Four of these hold a vented sheet-steel panel in front of the belt hood of a film granulator. The panel is 2 mm thick, weighs about 14 kg with its ribs and hangs upright. Its back must stand 23 mm off the hood's face, and no screw may show on its outside.

The hood is 2 mm sheet too. At each spacer it has a 9 mm hole, through which an M8 x 16 screw comes from inside the hood. The panel is taken off only for repairs. The place is dry and indoors. At 120 machines a year we need 480.

Each spacer carries a quarter of the panel, about 34 N at 23 mm from the hood, or 0.8 N m. Strength therefore decides nothing, and the piece is simply sawn from 20 mm round bar to a length of 23 mm, then drilled and tapped M8 right through.

S235 is chosen because it can be welded to the panel's back, which keeps the outside free of screws. Of the screw's 16 mm the hood's sheet takes 2, so 14 mm sit in the thread. The screw ends 9 mm short of the panel and cannot push against it.

The 20 mm diameter matters at the hood. Round the 9 mm hole it leaves a bearing ring 5.5 mm wide on the thin sheet. A 12 mm bar would leave only 1.5 mm.

The part in OpenSCAD (millimetres):

```openscad
// Panel spacer.

$fn = 96;

SHEET = 2;
PANEL_GAP = 25;

bore = 8;
outside = 20;
width = PANEL_GAP - SHEET;
eps = 0.01;

rotate([90, 0, 90])
    difference() {
        cylinder(d = outside, h = width);
        translate([0, 0, -eps])
            cylinder(d = bore, h = width + 2 * eps);
    }
```
